- Takes a servo motor's torque to the large gear that turns a robot's turret.
- Distances run from the shoulder of the motor's shaft.
- Shaft: 35 mm, ending at 75 mm, with a 10 × 8 × 60 key and an M10 thread in its end.
- Large gear: module 2.5, 99 teeth, 160 mm from the shaft's axis; its teeth lie from 91 to 113 mm.
- Room: a bore of 84 mm, 121 mm deep, filled with grease.
- Torque 71 N m at peak; speed up to 3,400 rpm.
- Backlash about 0.1 mm at the teeth, since it shows at the robot's hand.
- The shop hobs gears but can't grind their flanks.
- Make 400 a year.

The centre distance fixes the teeth: 2 × 160 / 2.5 − 99 = 29. The tip circle is 77.5 mm, which clears the 84 mm bore by 3 mm all round.

The large gear starts 16 mm beyond the shaft's end, so the pinion reaches past the shaft. A 56 mm hub runs from the shoulder to 89 mm, and the teeth from 89 to 115, 2 mm over the gear at each side. The far end is sunk 46 mm wide down to 75.5 mm. A washer and M10 screw fit in there, and the half millimetre beyond the shaft lets them clamp the pinion against the shoulder.

Peak tooth force is 71 / 0.03625 = 1,960 N. With a form factor of 0.35, bending is 1,960 / (22 × 2.5 × 0.35) = 102 N/mm².

Since the flanks can't be ground after hardening, the bar is bought heat-treated. It is turned, ground in the bore, broached, and hobbed last on that bore. The teeth are cut slightly thin to give the backlash.

The model, in build123d:

```python
"""Turret pinion."""

import math
from typing import NamedTuple
from build123d import *

def point(axis, level, at=(0, 0)):
    return {"x": (level, at[0], at[1]), "y": (at[0], level, at[1]), "z": (at[0], at[1], level)}[axis]


def polar(r, angle, centre=(0, 0)):
    return centre[0] + r * math.cos(math.radians(angle)), centre[1] + r * math.sin(math.radians(angle))


def ring(r, count, start=0, centre=(0, 0)):
    return [polar(r, start + 360 * k / count, centre) for k in range(count)]


def box(u0, u1, v0, v1, r=0):
    return [(u0, v0, r), (u1, v0, r), (u1, v1, r), (u0, v1, r)]


def inset(corners, by):
    """The same outline, moved inward all round."""
    turn = math.copysign(1, sum(a[0] * b[1] - a[1] * b[0] for a, b in zip(corners, corners[1:] + corners[:1])))
    moved = []
    for before, here, after in zip(corners[-1:] + corners[:-1], corners, corners[1:] + corners[:1]):
        a, b = ((Vector(*q[:2]) - Vector(*p[:2])).normalized() for p, q in ((before, here), (here, after)))
        shift = Vector(-a.Y - b.Y, a.X + b.X) * (turn * by / (1 + a.dot(b)))
        radius = here[2] if len(here) > 2 else 0
        moved.append((here[0] + shift.X, here[1] + shift.Y, radius and max(radius - by * math.copysign(1, turn * a.cross(b).Z), 3)))
    return moved


S_MODULE = 2.5
S_PINION_TEETH = 29


class Key(NamedTuple):
    """A parallel key to DIN 6885: its section, length, and the depths of its seat and of the hub's keyway."""
    w: float
    h: float
    length: float
    sunk: float
    way: float
    form: str = "AB"


class Plug(NamedTuple):
    """An angled round plug: its thread, and how high over the socket's mouth and how far aside its outlet lies."""
    d: float
    pitch: float
    high: float
    reach: float
    rating: str


class Motor(NamedTuple):
    """A flanged, sealed AC servo motor. The flange face is z = 0 and the shaft points to +z; stator, brake and encoder end at these lengths behind it."""
    kilowatts: float
    square: float
    flange: float
    spigot: float
    bolt_r: float
    screw: int
    stator: float
    brake: float
    encoder: float
    encoder_d: float
    shaft_d: float
    shaft: float
    key: Key
    end_screw: int
    newton_metres: float
    holding: float          # of its spring-applied brake, N m
    grams: float
    plug: Plug

    @property
    def name(self):
        return f"AC servo motor 200 V {self.kilowatts:g} kW, {self.newton_metres:g} N m, up to 4500 rpm, with 24 V brake of {self.holding:g} N m, shaft seal, absolute encoder and thermal protector"

    def bolts(self, centre=(0, 0)):
        return ring(self.bolt_r, 4, 45, centre)

    @property
    def sockets(self):
        """Where the power socket and the encoder socket stand: (x, z)."""
        return (self.square / 2 - 2, -(self.stator + self.brake) / 2), (self.encoder_d / 2, -self.brake - 13)


class Gear(NamedTuple):
    """A spur gear along z: teeth from z = first to last, on a turned blank."""
    module: float
    teeth: int
    first: float
    last: float
    bore: float
    blank: list
    key: Key = None


LARGE_PLUG = Plug(40, 1.5, 34, 76, "4 poles 600 V 75 A (150 A for 5 s) and 4 poles 20 A")
BIG = Motor(4.4, 180, 18, 114.3, 100, 12, 165, 215, 265, 110, 35, 79, Key(10, 8, 60, 5, 3.3), 10, 28.4, 43, 29000, LARGE_PLUG)


def hub(bore, tip, first, last, hub_d, start, sunk=0, sink_d=0, chamfer=0.5):
    """The blank of a gear whose hub, hub_d across, runs from start to the teeth. Its far end may be sunk for a washer."""
    far = [(sink_d / 2, last), (sink_d / 2, last - sunk), (bore / 2, last - sunk)] if sunk else [(bore / 2 + 0.5, last), (bore / 2, last - 0.5)]
    near = [(hub_d / 2, start), (hub_d / 2, first)] if start < first else []
    return [(bore / 2, start + chamfer), (bore / 2 + chamfer, start), *near, (tip / 2, first), (tip / 2, last), *far]


S_PINION = Gear(S_MODULE, S_PINION_TEETH, 89, 115, 35, hub(35, S_MODULE * (S_PINION_TEETH + 2), 89, 115, 56, 0, 39.5, 46), BIG.key)
THINNED = 0.02                                  # the teeth of each gear, in modules: the two together give 0.1 mm of backlash


def plane(axis, level, at=(0, 0)):
    """The sketch plane across an axis. Its coordinates are (y, z) across x, (x, z) across y and (x, y) across z."""
    return Plane(point(axis, level, at), (0, 1, 0) if axis == "x" else (1, 0, 0), point(axis, -1 if axis == "y" else 1))


def outline(corners):
    """A flat face through corners (u, v) or (u, v, radius)."""
    spots, edges, ends = [Vector(*c[:2]) for c in corners], [], []
    for k, here in enumerate(spots):
        radius = corners[k][2] if len(corners[k]) > 2 else 0
        back, on = (spots[k - 1] - here).normalized(), (spots[(k + 1) % len(spots)] - here).normalized()
        half = math.radians(back.get_angle(on)) / 2
        run = radius / math.tan(half)
        ends.append((here + back * run, here + (back + on).normalized() * (radius / math.sin(half) - radius) if radius else None, here + on * run))
    for k, (start, crown, end) in enumerate(ends):
        if crown is not None:
            edges.append(Edge.make_three_point_arc(start, crown, end))
        if (ends[(k + 1) % len(ends)][0] - end).length > 1e-5:
            edges.append(Edge.make_line(end, ends[(k + 1) % len(ends)][0]))
    return Face(Wire(edges))


def pad(axis, start, end, corners, edge=0, heel=0, draft=0):
    """An outline drawn along an axis from start to end. It narrows by draft, and is rounded by heel at the start and by edge at the end."""
    way = Vector(point(axis, 1 if end > start else -1))
    if draft:
        solid = blend(axis, [(start, corners), (end, inset(corners, abs(end - start) * math.tan(math.radians(draft))))])
    else:
        solid = Solid.extrude(plane(axis, start) * outline(corners), way * abs(end - start))
    return eased(eased(solid, axis, end, edge), axis, start, heel)


def blend(axis, sections, ruled=True):
    """A loft through sections (level, corners)."""
    return Solid.make_loft([(plane(axis, level) * outline(corners)).outer_wire() for level, corners in sections], ruled)


def eased(solid, axis, level, radius):
    """The solid with the rim of its end at that level rounded."""
    return solid.fillet(radius, rim(solid, axis, level)) if radius else solid


def rim(shape, axis, level):
    k = "xyz".index(axis)
    return [e for e in shape.edges() if all(abs(tuple(e @ t)[k] - level) < 1e-4 for t in (0, 0.4, 1))]


def spun(axis, corners, at=(0, 0)):
    """A profile of corners (radius, level) or (radius, level, rounding), revolved about an axis through at."""
    way, side = Vector(point(axis, 1)), Vector(plane(axis, 0).x_dir)
    section = Plane(point(axis, 0, at), side, side.cross(way)) * outline(corners)
    return Solid.revolve(section, 360, Axis(point(axis, 0, at), way))


def cut(*tools):
    add(list(tools), mode=Mode.SUBTRACT)


def drill(*features):
    """Cuts seats and hole patterns into the part that is being built."""
    if features:
        cut(*[spun(f.axis, [(r, f.face + f.way * deep) for r, deep in f.section()], at) for f in features for at in f.at])


def flank(module, teeth):
    """(radius, half the tooth's angle in degrees) up a 20 degree involute, from the root to past the tip."""
    pitch = module * teeth / 2
    base, root, tip = pitch * math.cos(math.radians(20)), pitch - 1.25 * module, pitch + 1.05 * module
    involute = lambda r: math.tan(a := math.acos(min(base / r, 1))) - a
    return [(r, math.degrees((math.pi / 2 - THINNED) * module / (2 * pitch) + involute(pitch) - involute(r))) for r in (root + (tip - root) * k / 5 for k in range(6))]


def gap(left, right):
    """The wire round one tooth space, from the points of its two flanks."""
    crown = [(a + b) / 2 * f for a, b, f in zip(left[-1], right[-1], (1.012, 1.012, 1))]
    return Wire([Edge.make_spline(left), Edge.make_three_point_arc(left[-1], crown, right[-1]), Edge.make_spline(right[::-1]), Edge.make_line(right[0], left[0])])


def keyway(bore, key, start, end):
    return pad("z", start, end, box(0, bore / 2 + key.way, -key.w / 2, key.w / 2))


def spur(gear, *features):
    side, step = flank(gear.module, gear.teeth), 360 / gear.teeth
    space = gap([(*polar(r, half), gear.first) for r, half in side], [(*polar(r, step - half), gear.first) for r, half in side])
    levels = [z for _, z in gear.blank]
    with BuildPart() as p:
        add(spun("z", gear.blank))
        with PolarLocations(0, gear.teeth):
            cut(Solid.extrude(Face(space), (0, 0, gear.last - gear.first)))
        if gear.key:
            cut(keyway(gear.bore, gear.key, min(levels), max(levels)))
        drill(*features)
    return p.part


result = spur(S_PINION)
```
